We need a shelf to carry a robot's circuit boards above its battery, one piece a year. Datum: a point on the robot's centre line, x forward, y left, mm.

It stands only on a rail, 30 x 18, centred at (−7.5, 36), with fixings for 2.9 mm screws at (−13.5, 36) and (−1.5, 36). The battery pouch lies 3.8 below, from y −50 to 26, and slides out to the right, so no other support is possible. Nothing may pierce it.

Board seats sit on top. Their 2.2 mm screws go in 4.9 deep at (12, 16), (12, 38.5), (15.8, −3.4), (10.6, −7.4), (−15.9, 25.7) and (−7.5, 20.2). A 3 x 8 screw is to stand 3.5 proud at (−4, −22).

Worst load: a plug pulled up with 20 N at (27, −19). Available room: x −30 to 36, y ±50. Dry, indoors.

Screws from above must hold well yet never reach the pouch. Routed 6 mm plywood does both: the seats' screws stop 1.1 mm short of the underside. The proud screw gets a blind hole 4.5 deep.

At 45 x 90 every fixing has its centre at least 6.5 mm from the nearest edge, and the deck roofs most of the battery.

The deck is a cantilever from its rail. A 20 N pull acts 55 mm from the line of the two rail screws, so the moment there is 1,100 N·mm. Across two 3.4 mm holes the section is 38.2 x 6, or 229 mm³, which gives 4.8 MPa. Plywood takes that easily. The seats' pilots are 1.5 mm.

CAD program (CadQuery, mm):

```python
"""Deck."""

import cadquery as cq

SIDES = (-1, 1)  # rear, front
SHAFT_OFFSET = 8
TYRE_D = 38
PLY = 6
DECK_L, DECK_W, DECK_X = 45, 90, -50
POST_X, POST_Y, POST_PROUD = -54, -22, 3.5  # a screw that stands proud as a post
RAIL_L, RAIL_W, RAIL_H, RAIL_SCREW_PITCH = 30, 18, 10, 12  # holds the deck clear of the cell, which has room to swell
AXLE_Z = TYRE_D / 2
MOTOR_Z = AXLE_Z + SHAFT_OFFSET
BASE_Z = MOTOR_Z - PLY / 2
BASE_TOP = BASE_Z + PLY
DECK_Z = BASE_TOP + RAIL_H
DECK_TOP = DECK_Z + PLY
RAIL_X, RAIL_Y = DECK_X - (DECK_L - RAIL_L) / 2, (DECK_W - RAIL_W) / 2
DECK_SCREWS = [(RAIL_X + side * RAIL_SCREW_PITCH / 2, RAIL_Y) for side in SIDES]
POST_SCREW = (3, 8, 6, 1.5)  # in a blind hole; even driven flush it ends 1.8 above the cell
SCREW_HOLE = 3.4
PILOT = 2.2
SMALL_PILOT = 1.5
POST_HOLE_DEPTH = POST_SCREW[1] - POST_PROUD
NANO_X = -38
NANO_Y = 31
NANO_SEAT_SCREWS = [(0, -15), (0, 7.5)]
DRIVER_SEATS = [((-18, -25, 47), 37, 19), ((-72, 7, 47.5), -33, 54)]  # place, turn and tilt, right and left
FOOT_T = 1.6
RIGHT_FOOT_T = 4.5
DRIVER_FEET = [(11, RIGHT_FOOT_T, 31, [(-6.5, 27), (0, 27)]), (5, FOOT_T, 24, [(-5, 19), (5, 19)])]  # thickness of leg and foot, where the foot ends, and its screws; right and left
NANO_SEAT = cq.Location((NANO_X, NANO_Y, DECK_TOP))
DRIVER_STANDS = [cq.Location((*at[:2], DECK_TOP), (0, 0, 1), turn) for at, turn, _ in DRIVER_SEATS]
DECK_FEET_SCREWS = [(place * cq.Location((*at, 0))).toTuple()[0][:2]
                    for place, screws in zip([*DRIVER_STANDS, NANO_SEAT], [*(feet for *_, feet in DRIVER_FEET), NANO_SEAT_SCREWS])
                    for at in screws]

deck = (
    cq.Workplane("XY")
    .box(DECK_L, DECK_W, PLY, centered=(True, True, False))
    .faces(">Z")
    .workplane(origin=(0, 0, PLY))
    .pushPoints([(POST_X - DECK_X, POST_Y)])
    .hole(PILOT, POST_HOLE_DEPTH)
    .pushPoints([(x - DECK_X, y) for x, y in DECK_FEET_SCREWS])
    .hole(SMALL_PILOT)
    .pushPoints([(x - DECK_X, y) for x, y in DECK_SCREWS])
    .hole(SCREW_HOLE)
)

result = deck
```
